A wooden propeller is bolted to the motor of our electric aircraft, and the bolt heads must not sink into the wood. What goes between them is this part.

The hub is beech, 58 mm across and 28 thick. Four M5 bolts with 8.5 mm heads stand on a 30 mm circle and screw into the motor, whose threads are 10 mm deep. The motor's 10 mm centring pilot comes through the hub and stands 3 mm proud of its face. Drive is by friction between hub and motor, at up to 12.5 N m and about 2,500 rpm. Thrust presses the propeller towards the motor. The propeller is taken off for transport and service. Thirty a year.

Friction at a 15 mm radius with a coefficient of 0.3 needs 12.5 / (0.015 × 0.3) = 2.8 kN of clamping. Four bare bolt heads would press that into the beech at about 20 MPa, more than it bears across the grain. A plate 48 mm across spreads it to under 2 MPa and stays 5 mm inside the hub's edge.

I make it 4 mm thick. It is then stiff between the bolts, and the pilot, 3 mm proud, ends inside it. M5 × 40 bolts reach 8 mm into the motor's threads.

Aluminium 5052-H32 is laser-cut, tumbled and anodised. The centre hole is 10.2 mm, so the pilot keeps the plate central and balanced. The four bolt holes are 5.5 mm. The tumbled edges don't cut the wood's paint.

The part in build123d (millimetres):

```python
"""Propeller washer."""

import math
from build123d import *

PROP_HUB_D = 58
PROP_PCD = 30
PROP_PILOT = 10
PROP_WASHER_T = 4
CLEAR = {3: 3.4, 4: 4.5, 5: 5.5, 6: 6.6, 8: 8.4}
SIDES = (1, -1)  # left, right


def sin(degrees):
    return math.sin(math.radians(degrees))


def cos(degrees):
    return math.cos(math.radians(degrees))


def four(dx, dy, x=0, y=0):
    return [(x + i * dx, y + j * dy) for i in SIDES for j in SIDES]


def cut_plate(outline, t, windows=(), holes=()):
    """A flat piece; holes are (x, y, diameter)."""
    with BuildPart() as plate:
        with BuildSketch():
            add(outline)
            for opening in windows:
                add(opening, mode=Mode.SUBTRACT)
            for x, y, d in holes:
                with Locations((x, y)):
                    Circle(d / 2, mode=Mode.SUBTRACT)
        extrude(amount=t, dir=(0, 0, 1))
    return plate.part


PROP_SCREW_XY = four(PROP_PCD / 2 * sin(45), PROP_PCD / 2 * cos(45))

with BuildSketch() as sketch:
    Circle(PROP_HUB_D / 2 - 5)

result = cut_plate(sketch.sketch, PROP_WASHER_T, holes=[(0, 0, PROP_PILOT + 0.2), *((x, y, CLEAR[5]) for x, y in PROP_SCREW_XY)])
```
